A 40 mm air piston, 20,000 a year. Datum: the plane where it meets the front rubber stop, z rearward.

- Front stop: ring 30 by 22 mm. A 20 mm metal hub ends level with its face, and the stop may give 1.5 mm without metal meeting. The metal round the stop has a 30.2 mm opening and ends 1.1 mm short of the stop's face.
- Rod: 15.92 mm, shoulder at z = 1.8, then a 10.03 mm spigot whose lip is rolled out to 12 mm at z = 8.
- Seal: nitrile, 40 × 32 mm, foot 3 mm wide.
- Rear stop, carried by the piston: ring 27 by 20 mm, 4.3 high, with a 28.4 mm lip 1.5 high at its foot. Its face must be at z = 8.5, where it meets the end wall, and it too may give 1.5 mm. The wall has a 20 mm relief, 1.0 mm deep.
- Air hole: in the bore wall from z = 6.95 when fully back; the seal must never reach it.

Air at 1.0 MPa pushes forward with 1,257 N and back with 1,056 N.

Length is scarce, so seal, rear stop and rod joint overlap within 8 mm. The blank is cold-formed in soft 6061 with the stop's groove to size, then heat-treated to T6. The groove's undercut, the rim, the seal groove and the bore are turned in one chucking, so the seal runs true to the rod.

The front carries a raised ring, 29.5 by 21 mm, which loads the front stop across almost its whole width. Inside it a recess 1.8 mm deep clears the metal hub, and the rod's shoulder bears on its floor. Behind that floor 2.4 mm of web remains above the rear groove. Thrust shears it at 1,257 / (π × 18 × 2.4) = 9 MPa; the bending stress there is higher and is to be tested.

The seal groove is 32 mm across and runs from z = 2.1 to 5.4. With the rear stop squeezed by 1.5 mm it ends at 6.9, just short of the air hole.

The bore opens from 10 to 12 mm over its last 1.7 mm, to take the rod's lip. The rim is 39.85 mm, so that the seal and not the metal fills the bore.

The part in build123d (millimetres):

```python
"""Piston."""

from build123d import *

BORE = 40
STROKE = 35
LEAD_IN = 0.3  # chamfer on the rim, the front recess and the bore
BUMPER_ROOM = 1.5
BODY_L = 29.5 + STROKE
PISTON_X = BODY_L - 13.5  # the piston's front, retracted
COVER_L = 5
COVER_X = BODY_L - COVER_L
COLLAR_HUB_D = 20
PISTON_D = BORE - 0.15
PISTON_L = 8
PISTON_FRONT_Z = 0.8
PISTON_BACK_Z = 7
ANVIL_D = 29.5  # raised ring that meets the front bumper across its width
ANVIL_BORE = COLLAR_HUB_D + 1
ANVIL_RELIEF = BUMPER_ROOM + 0.3  # recess for the collar's hub; the rod's shoulder bears on its floor
PISTON_HUB_D = 18
PISTON_SEAL_Z = 2.1
PISTON_SEAL_GROOVE_D = 32
PISTON_SEAL_GROOVE_W = 3.3
BUMPER_PLAY = 0.1  # a side, between bumper and groove
RIM_CHAMFER = 0.5
REAR_BUMPER_Z = 4.2  # floor of its groove in the piston
REAR_BUMPER = dict(bore=20, d=27, lip_d=28.4, lip_h=1.5, h=COVER_X - PISTON_X - REAR_BUMPER_Z)
SPIGOT_D = 10
FLARE_D = 12
FLARE_L = 1.7
UP = (Align.CENTER, Align.CENTER, Align.MIN)


def rim(builder, d, z):
    """The circular edges of diameter d at height z."""
    circles = builder.edges().filter_by(GeomType.CIRCLE)
    return circles.filter_by(lambda e: abs(2 * e.radius - d) < 1e-3 and abs(e.arc_center.Z - z) < 1e-3)


def annulus(inner_d, outer_d, z):
    """A flat ring at height z."""
    with BuildSketch(Plane.XY.offset(z), mode=Mode.PRIVATE) as ring:
        Circle(outer_d / 2)
        Circle(inner_d / 2, mode=Mode.SUBTRACT)
    return ring.sketch


def bumper_groove(size, hub_d, floor_z):
    """Half section of the face groove that takes a bumper, undercut for its lip."""
    wall, undercut = size["d"] / 2 + BUMPER_PLAY, size["lip_d"] / 2 + BUMPER_PLAY
    foot_z, top_z = floor_z + BUMPER_PLAY, floor_z + size["h"]
    lip_z = foot_z + size["lip_h"]
    with BuildSketch(Plane.XZ, mode=Mode.PRIVATE) as groove:
        Polygon((hub_d / 2, floor_z), (wall, floor_z), (wall, foot_z), (undercut, foot_z), (undercut, lip_z),
                (wall, lip_z), (wall, top_z), (hub_d / 2, top_z), align=None)
    return groove.sketch


with BuildPart() as piston:
    with BuildSketch(Plane.XZ):
        Polygon((SPIGOT_D / 2, 0), (ANVIL_D / 2, 0), (ANVIL_D / 2, PISTON_FRONT_Z), (PISTON_D / 2, PISTON_FRONT_Z),
                (PISTON_D / 2, PISTON_BACK_Z), (PISTON_HUB_D / 2, PISTON_BACK_Z), (PISTON_HUB_D / 2, PISTON_L),
                (FLARE_D / 2, PISTON_L), (SPIGOT_D / 2, PISTON_L - FLARE_L), align=None)
    revolve(axis=Axis.Z)
    Cylinder(ANVIL_BORE / 2, ANVIL_RELIEF, align=UP, mode=Mode.SUBTRACT)
    extrude(annulus(PISTON_SEAL_GROOVE_D, BORE, PISTON_SEAL_Z), amount=PISTON_SEAL_GROOVE_W, mode=Mode.SUBTRACT)
    revolve(bumper_groove(REAR_BUMPER, PISTON_HUB_D, REAR_BUMPER_Z), Axis.Z, mode=Mode.SUBTRACT)
    chamfer(rim(piston, REAR_BUMPER["d"] + 2 * BUMPER_PLAY, PISTON_BACK_Z), RIM_CHAMFER)
    chamfer(rim(piston, PISTON_D, PISTON_FRONT_Z) + rim(piston, PISTON_D, PISTON_BACK_Z)
            + rim(piston, ANVIL_BORE, 0) + rim(piston, SPIGOT_D, ANVIL_RELIEF), LEAD_IN)

result = piston.part
```
